Lower housing of a 100 mm camera ball that pans on a base. Datum: ball centre.

- Upper shell: meets it on a plane through the centre, sloping 30° down to the front. A tilting head, 47.7 mm in radius, sweeps the middle of the seam's front.
- Chassis: underside 27.4 mm down, with a 47.8 mm spigot, a key 3 mm wide and 0.8 mm proud at the spigot's front, and four 2 mm screws at 28 mm radius, 45° either side of front and 28° either side of rear.
- Base rim: 29.7 mm down; keep 0.7 mm clear. Inside it the base's deck lies 31.0 mm down, under the 1.6 mm high heads of the chassis screws.
- Speaker: 28 mm, rear, 14° down.
- Two oval sensor windows, necks 15.5 by 11.1 mm, 110° from front, 5° down.
- Rear: microSD card, 11 by 1 mm, 11.6 mm up, straying 0.6 mm sideways and 0.3 mm in height; 13 mm either side, a reset switch about 12 mm up, and a 6 by 3.4 mm push key that slides parallel to the seam and leaves the ball's surface 14.3 mm up. The foot of the key's spring is glued to the shell.

Cooling air enters here. Bumps: 20 N. Indoors; 50,000 a year.

The shell is a white ABS moulding with a 1.8 mm wall, parted at the sloping seam. Slides form what faces sideways.

A tongue, 0.8 mm thick and 1.1 mm high, laps the upper shell. Four screw wells join the two at the sides and behind. A well at the front would stand in the head's path, so two thin hooks with 0.3 mm barbs hold there, 45° to each side of the middle.

The floor is 1.6 mm thick. Its 48 mm opening fits the chassis's spigot, and a notch sets the angle. Its underside lies 29.0 mm down, which gives the 0.7 mm seam.

The card's throat is 12.4 by 2 mm: 0.7 mm free at each side and 0.5 mm above and below, more than the card strays. A dish round it makes room for fingers. Reset has a funnel for a paper clip, and the key a guiding collar.

Slots 1.1 mm wide serve speaker and air. Three 6 mm holes in the floor let in more.

The part in CadQuery (millimetres):

```python
"""Lower shell. Its origin is the ball's centre, its front is -y, and its z stands square to the seam, 30° off the room's upright. BALL_Z, BASE_TOP and MAIN_Z are heights above what the base stands on."""

from math import cos, radians, sin, sqrt, tan
import cadquery as cq

BALL_R = 50
BALL_Z = 40.5  # the centre, where both axes cross
WALL = 1.8
ROOM_R = BALL_R - WALL
PAN_GAP = 0.7
SPLIT_SLOPE = 30  # the seam between the shells dips toward the front
DRAFT = 0.5
LEAD_IN = 0.3
PLAY = 0.1
CLEAR = 2.3
HEAD_ROOM = 4.4
BASE_TOP = 10.8
BODY_Z, BODY_FLOOR, FLOOR_OPENING = BASE_TOP + PAN_GAP, 1.6, 24
PLATE_Z = BODY_Z + BODY_FLOOR
SPIGOT_KEY = 3
CHASSIS_SCREW_R = 28
CHASSIS_SCREW_TURNS = (-135, -45, 62, 118)
HEAD_SINK, SINK_CONE = 0.5, 35  # the heads of the chassis screws turn 0.9 above the deck
LAP_T, LAP_H = 0.8, 1.1
SHELL_SCREW_R, SHELL_SCREW_TURNS, SHELL_SEAT, WELL_D, WELL_LIP = 45, (0, 45, 135, 180), 2.5, 6.8, 12
SEAM_HOOK_TURNS, SEAM_HOOK_ARC, SEAM_HOOK_T, SEAM_HOOK_TOP, SEAM_CATCH, SEAM_BARB, SEAM_KEY = (-135, -45), 8, 1, 4.2, 2.6, 0.3, 3
SEAM_RELEASE = 45  # between the hooks' catch faces and the mould's pull
FLANK_TURN, FLANK_DIP = 110, 5  # the flank windows lie just behind the ball's outline
FLANK_HOLE = 11.2
FLANK_STRETCH = 4.4
FLANK_SEAT = 48
FLANK_CONE = 24
SPEAKER_DIP, SPEAKER_SEAT = 14, 45.9
GRILLE_D, GRILLE_SLOT, GRILLE_PITCH, GRILLE_SLOTS = 19, 1.1, 2.8, 5
INLET = (21, -22.5, 8)
FLOOR_VENT_D, FLOOR_VENT_R, FLOOR_VENT_TURNS = 6, 33, (-110, -90, -70)
CARD_THROAT, CARD_LAND, CARD_LIP, CARD_PAD = (12.4, 2), 45.6, 44.9, 18  # for a microSD card of 11 x 15 x 1, whose socket strays 0.6 sideways and 0.3 in height
CARD_DISH, CARD_DISH_Y, CARD_DISH_LOW, DISH_SLOPE = (14, 11), 46.5, 9.4, 30  # bares 3.5 mm of the ejected card
SWITCH_X = 13
SWITCH_YS = (40.8, 38.4)
SWITCH_REACH = 2.1
SWITCH_DROP = 0.7
SWITCH_GAP = 0.6  # before each plunger, which strays 0.4 fore and aft in the shell
RESET_THROAT, RESET_PAD, FUNNEL_FLARE = (1.6, 1.6), 4, 8  # for a paper clip
KEY = (6, 3.4)
KEY_COLLAR = (8.6, 5.8)
KEY_SEAT = 43.7
KEY_UP = -10.7
KEY_LEG_X = 2
KEY_FOOT = (3.6, 4, 0.3)
KEY_FOOT_UP = 5.8
KEY_RIB = 1
MAIN_Z = 53
CARD_DROP = 0.95
SPEAKER_D = 28


def polar(radius, angle):
    return radius * cos(radians(angle)), radius * sin(radians(angle))


def leg(radius, other):
    return sqrt(radius**2 - other**2)


def lean(height, draft=DRAFT):
    return abs(height) * tan(radians(draft))


def turn_x(angle):
    return cq.Location((0, 0, 0), (1, 0, 0), angle)


def turn_z(angle):
    return cq.Location((0, 0, 0), (0, 0, 1), angle)


def revolved(frame, arc, *corners):
    """A profile that is revolved about the frame's z."""
    plane = cq.Plane(frame * turn_x(90))
    return cq.Workplane(plane).polyline(corners).close().revolve(arc, (0, 0, 0), (0, 1, 0))


def boss(plane, points, d, root, tip, draft=DRAFT):
    """Drafted round bosses, or cored holes: d across at the tip, wider toward the root."""
    cone = cq.Solid.makeCone(d / 2 + lean(tip - root, draft), d / 2, tip - root, cq.Vector(0, 0, root))
    return cq.Workplane(plane).pushPoints(points).eachpoint(lambda loc: cone.moved(loc), True)


def rib(x, y, thick, root, tip):
    """A drafted rib from y out to the ball."""
    more = 2 * lean(tip - root)
    return (
        cq.Workplane("XY", origin=(x, (y + BALL_R) / 2, root))
        .rect(thick + more, BALL_R - y + more)
        .extrude(tip - root, taper=DRAFT)
    )


def looking(turn, dip):
    """A frame at the ball's centre whose z looks outward, so far round from the front and so far down; its y is up."""
    return turn_z(turn) * turn_x(90 + dip)


LEVEL = turn_x(-SPLIT_SLOPE)  # the room's directions, seen from a shell
REAR = looking(180, 0)
FLANKS = [looking(side * FLANK_TURN, FLANK_DIP) for side in (-1, 1)]
SPEAKER_WAY = looking(180, SPEAKER_DIP)
CARD_UP, SWITCH_UP = MAIN_Z - BALL_Z - CARD_DROP, MAIN_Z - BALL_Z - SWITCH_DROP  # above the ball's centre
RESET_LAND = SWITCH_YS[0] + SWITCH_REACH + SWITCH_GAP
GRILLE_UP = -ROOM_R * sin(radians(SPEAKER_DIP + SPLIT_SLOPE))
CHASSIS_SCREWS = [polar(CHASSIS_SCREW_R, turn) for turn in CHASSIS_SCREW_TURNS]
FLOOR_VENTS = [polar(FLOOR_VENT_R, turn) for turn in FLOOR_VENT_TURNS]
SHELL_SCREWS = [polar(SHELL_SCREW_R, turn) for turn in SHELL_SCREW_TURNS]


def deck(z):
    """A level workplane in the shell."""
    return cq.Workplane(cq.Plane(LEVEL * cq.Location((0, 0, z))))


def upright(x, y, z):
    """An upright workplane in the shell, which faces the rear."""
    return cq.Workplane(cq.Plane(LEVEL * cq.Location((x, y, z)) * REAR))


def rear_pad(body, x, width, land, lip, floor):
    """A pad with an upright land, and a lip under the level of the floor; from there it runs down into the wall along the mould's pull."""
    start = (LEVEL * cq.Location((0, lip, floor - 1))).toTuple()[0][1]
    room = (
        cq.Workplane("YZ", origin=(x, 0, 0))
        .polyline([(BALL_R / 2, 0), (lip, 0), (lip, floor), (land, floor), (land, BALL_R), (BALL_R / 2, BALL_R)])
        .close()
        .extrude(width / 2 + LEAD_IN, both=True)
        .rotate((0, 0, 0), (1, 0, 0), -SPLIT_SLOPE)
    )
    return body.union(rib(x, start, width, -BALL_R / 2, 0)).cut(room)


def funnel(x, land, z, throat):
    """Its floor is level, and its roof rises with the mould's slide; it leads what is pushed in to the throat."""
    run = BALL_R - land
    width = throat[0] + 2 * lean(run, FUNNEL_FLARE)
    height = throat[1] + lean(run, SPLIT_SLOPE + 2 * DRAFT)
    return (
        upright(x, land, z - throat[1] / 2)
        .moveTo(0, throat[1] / 2)
        .rect(*throat)
        .workplane(offset=run)
        .moveTo(0, height / 2)
        .rect(width, height)
        .loft(ruled=True)
    )


def flared_slot(frame, length, width, run, flare):
    """A slot that widens along the frame's z."""
    more = 2 * lean(run, flare)
    return (
        cq.Workplane(cq.Plane(frame))
        .slot2D(length, width)
        .workplane(offset=run)
        .slot2D(length + more, width + more)
        .loft(ruled=True)
    )


def make_card_dish():
    run = BALL_R - CARD_DISH_Y
    spread = lean(run, DISH_SLOPE)
    width, height = CARD_DISH
    bottom = cq.Sketch().rect(width, height).vertices().fillet(1)
    mouth = cq.Sketch().rect(width + 2 * spread, height + 2 * spread).vertices().fillet(1 + spread)
    return (
        upright(0, CARD_DISH_Y, CARD_DISH_LOW + height / 2)
        .placeSketch(bottom, mouth.moved(cq.Location((0, 0, run))))
        .loft(ruled=True)
    )


def seam_catch(r):
    """The height of a seam hook's sloping catch face at this radius."""
    return SEAM_CATCH + (r - ROOM_R - SEAM_BARB) / tan(radians(SEAM_RELEASE))


under, floor, well = BODY_Z - BALL_Z, PLATE_Z - BALL_Z, -0.6 * BALL_R
outer, rim = ROOM_R + LAP_T, SPEAKER_D / 2 + PLAY
seam = cq.Plane.named("XY")

# Screw wells and floor
shell = deck(under - WALL).circle(BALL_R).extrude(floor - under + WALL)
shell = shell.union(boss(seam, SHELL_SCREWS, WELL_D, well, 0))

# Pads bring the wall up to the card's socket and the reset switch; a collar guides the key, and two ribs take its spring's foot
shell = rear_pad(shell, 0, CARD_PAD, CARD_LAND, CARD_LIP, CARD_UP - CARD_THROAT[1] / 2)
shell = rear_pad(shell, -SWITCH_X, RESET_PAD, RESET_LAND, RESET_LAND - LEAD_IN / 2, SWITCH_UP - RESET_THROAT[1] / 2)
shell = shell.union(rib(SWITCH_X, KEY_SEAT + lean(KEY_COLLAR[1] / 2), KEY_COLLAR[0], -BALL_R / 2, KEY_UP + KEY_COLLAR[1] / 2))
for side in (-1, 1):
    x = SWITCH_X + KEY_LEG_X + side * (KEY_FOOT[0] - KEY_RIB) / 2
    shell = shell.union(rib(x, KEY_SEAT + KEY_FOOT[2] + lean(KEY_FOOT[1]), KEY_RIB, KEY_UP, KEY_UP + KEY_FOOT_UP + KEY_FOOT[1] / 2))
shell = shell.intersect(cq.Workplane("XY").sphere(BALL_R - WALL / 2))

# The bowl, with a tongue that laps the upper shell
bowl = (
    cq.Workplane("XZ")
    .moveTo(0, -BALL_R)
    .threePointArc(polar(BALL_R, -45), (BALL_R, 0))
    .lineTo(outer, 0)
    .lineTo(outer, LAP_H - LEAD_IN)
    .lineTo(outer - LEAD_IN, LAP_H)
    .lineTo(ROOM_R, LAP_H)
    .lineTo(ROOM_R, 0)
    .threePointArc(polar(ROOM_R, -45), (0, -ROOM_R))
    .close()
    .revolve(360, (0, 0, 0), (0, 1, 0))
)
shell = shell.union(bowl)

# Two hooks shut the front of the seam, and a notch between them clocks the upper shell
neck, barb, root = ROOM_R - 2 * PLAY, ROOM_R + SEAM_BARB, -WELL_LIP
for turn in SEAM_HOOK_TURNS:
    hook = revolved(
        turn_z(turn - SEAM_HOOK_ARC / 2),
        SEAM_HOOK_ARC,
        (neck - SEAM_HOOK_T - lean(SEAM_HOOK_TOP - root), root),
        (neck - SEAM_HOOK_T, SEAM_HOOK_TOP),
        (neck - PLAY, SEAM_HOOK_TOP),
        (barb, SEAM_CATCH + 0.4),
        (barb, SEAM_CATCH),
        (neck, seam_catch(neck)),
        (neck, LAP_H),
        (barb, LAP_H),
        (barb, 0),
        (neck, root),
    )
    shell = shell.union(hook)
shell = shell.cut(
    cq.Workplane("XY", origin=(0, -ROOM_R, 0)).box(SEAM_KEY + 2 * PLAY, 2 * WALL, LAP_H, centered=(True, True, False))
)

# The underside is level, with a round opening in the floor
shell = shell.cut(deck(under).circle(BALL_R).extrude(-BALL_R))
shell = shell.cut(deck(under).circle(FLOOR_OPENING).extrude(floor - under))

shell = shell.cut(boss(seam, SHELL_SCREWS, HEAD_ROOM, well, -SHELL_SEAT))
shell = shell.cut(
    cq.Workplane("XY", origin=(0, 0, -SHELL_SEAT)).pushPoints(SHELL_SCREWS).circle(CLEAR / 2).extrude(SHELL_SEAT)
)

# Each well opens outward under a lip, where the wall would else run out to an edge
more = 2 * lean(well + WELL_LIP)
opening = (
    cq.Workplane("XY", origin=(SHELL_SCREW_R + WELL_D / 2, 0, well))
    .rect(WELL_D + more, HEAD_ROOM - PLAY + more)
    .extrude(-WELL_LIP - well, taper=DRAFT)
)
for turn in SHELL_SCREW_TURNS:
    shell = shell.cut(opening.rotate((0, 0, 0), (0, 0, 1), turn))

# Flat land for the speaker's rim, with a ledge under it
way = LEVEL * SPEAKER_WAY
shell = shell.union(
    revolved(way, 360, (rim - 1.7, SPEAKER_SEAT), (rim + 1.5, SPEAKER_SEAT), (rim - 3.9, SPEAKER_SEAT + 1.7))
)
shell = shell.union(
    revolved(
        way * turn_z(-140),
        100,
        (rim, SPEAKER_SEAT + PLAY),
        (rim, SPEAKER_SEAT - 1),
        (rim + 0.6, SPEAKER_SEAT - 1),
        (rim + 2.2, SPEAKER_SEAT),
    )
)

# Rear: grille, air inlets, card slot, pairing key and reset hole
# The slots run parallel to the seam, as the mould's slide does
rear = cq.Plane(cq.Location((0, BALL_R / 2, 0)) * REAR)
inlet_x, inlet_z, inlet_length = INLET
shell = shell.cut(
    cq.Workplane(rear)
    .center(0, inlet_z)
    .rarray(2 * inlet_x, GRILLE_PITCH, 2, GRILLE_SLOTS)
    .slot2D(inlet_length, GRILLE_SLOT)
    .extrude(BALL_R / 2)
)
for k in range(GRILLE_SLOTS):
    up = (k - (GRILLE_SLOTS - 1) / 2) * GRILLE_PITCH
    length = 2 * leg(GRILLE_D / 2, up / cos(radians(SPEAKER_DIP + SPLIT_SLOPE)))
    shell = shell.cut(cq.Workplane(rear).center(0, GRILLE_UP + up).slot2D(length, GRILLE_SLOT).extrude(BALL_R / 2))

# The dish and the funnel of the card, the funnel of the reset pin, and the guide of the key
key_place = cq.Location((SWITCH_X, KEY_SEAT - PLAY, KEY_UP)) * REAR
shell = (
    shell.cut(make_card_dish())
    .cut(funnel(0, CARD_LAND, CARD_UP, CARD_THROAT))
    .cut(funnel(-SWITCH_X, RESET_LAND, SWITCH_UP, RESET_THROAT))
    .cut(flared_slot(key_place, KEY[0] + 2 * PLAY, KEY[1] + 2 * PLAY, BALL_R - KEY_SEAT, DRAFT))
)

# Each flank hole is an oval, which clocks its window, with a conical seat
for flank in FLANKS:
    seat = LEVEL * flank * cq.Location((0, 0, FLANK_SEAT))
    oval = (FLANK_STRETCH + FLANK_HOLE, FLANK_HOLE)
    shell = shell.cut(cq.Workplane(cq.Plane(seat)).slot2D(*oval).extrude(-WALL))
    shell = shell.cut(flared_slot(seat, *oval, BALL_R - FLANK_SEAT, FLANK_CONE))

# Chassis screws, floor vents and the spigot's key
shell = shell.cut(deck(under).pushPoints(CHASSIS_SCREWS).circle(CLEAR / 2).extrude(floor - under))
shell = shell.cut(
    boss(cq.Plane(LEVEL), CHASSIS_SCREWS, HEAD_ROOM - 2 * PLAY, under - LEAD_IN, under + HEAD_SINK, SINK_CONE)
)
shell = shell.cut(deck(under).pushPoints(FLOOR_VENTS).circle(FLOOR_VENT_D / 2).extrude(floor - under))
shell = shell.cut(
    deck(under).center(0, -FLOOR_OPENING).box(SPIGOT_KEY + 2 * PLAY, 1.6, BODY_FLOOR, centered=(True, True, False))
)

result = shell
```
